- Provides the thread for the single bolt that clamps a carousel into the front of a hollow motor shaft. If the thread galls, this piece is replaced and the ground, balanced shaft is kept.
- Lengths run from the shaft's front end. The shaft is 223 mm long and bored 10.2 mm behind a socket 30 mm deep. At the rear the bore opens in a 60 degree cone to 15.5 mm.
- A 3 mm cross pin through the shaft, at 193 mm, may keep the piece in and stop it turning, but must not take the bolt's pull.
- Bolt: 1/4-20 UNC, its thread lying from 33 to 52 mm, tightened to 6 N m.
- 20 mm are free behind the shaft.
- O-rings at the front keep the bore dry.
- 300 a year.

The pull has to reach the shaft without any thread in the shaft. So this is a 10 mm rod through the bore, with a 60 degree taper that seats in the cone at the rear. The bolt draws it forward into the cone, which also centres it.

The front end lies 36 mm behind the shaft's nose. The bolt then enters by 16 mm, 2.5 diameters, and the 20 mm thread leaves 4 mm beyond its tip.

The cross hole is 3.5 mm for a 3 mm pin. That play lets the taper seat first, while the pin still stops the rod from turning with a tight bolt.

At 6 N m the bolt pulls with about 6 / (0.2 × 0.00635) = 4.7 kN. The rod is weakest at the cross hole, where 4,700 / 44 mm² gives 107 MPa before any notch effect.

303 stainless turns and taps cleanly, and in a dry bore it won't rust.

The part in OpenSCAD (millimetres):

```openscad
// Retainer. Its front end is at z = 0, 36 mm behind the shaft's front end.
// NOSE_Z, CROSS_PIN_Z and RETAINER_Z run from a plane 1 mm in front of the shaft.

$fn = 96;

PITCH = 1.27;
TAP_DRILL = 5.1;
EDGE = 0.5;  // usual chamfer
NOSE_Z = 1;
SHAFT_L = 223;
SHAFT_BORE = 10.2;
CROSS_PIN_Z = 194;
CROSS_HOLE = 3.5;
TAPER_D = 15.5;
TAPER_ANGLE = 30;
TAPER_L = (TAPER_D - SHAFT_BORE) / 2 / tan(TAPER_ANGLE);
RETAINER_D = 10;
RETAINER_L = 187;
RETAINER_HEAD = 6;
RETAINER_TAP = 20;
RETAINER_Z = NOSE_Z + SHAFT_L - RETAINER_L;
BOLT_THREAD = 6.35;

eps = 0.01;

// Blind thread, drilled three pitches deeper.
module tapped(size, depth) {
    translate([0, 0, -eps]) {
        cylinder(d = size, h = depth + eps);
        cylinder(d = TAP_DRILL, h = depth + 3 * PITCH + eps);
    }
}

cone = RETAINER_L - TAPER_L * (TAPER_D - RETAINER_D) / (TAPER_D - SHAFT_BORE);
top = RETAINER_L + RETAINER_HEAD;

module rod() {
    rotate_extrude()
        polygon([
            [0, 0],
            [RETAINER_D / 2 - EDGE, 0],
            [RETAINER_D / 2, EDGE],
            [RETAINER_D / 2, cone],
            [TAPER_D / 2, RETAINER_L],
            [TAPER_D / 2, top - EDGE],
            [TAPER_D / 2 - EDGE, top],
            [0, top]
        ]);
}

difference() {
    rod();
    tapped(BOLT_THREAD, RETAINER_TAP);
    translate([0, 0, CROSS_PIN_Z - RETAINER_Z])
        rotate([0, 90, 0])
            cylinder(d = CROSS_HOLE, h = RETAINER_D + 2, center = true);
}
```
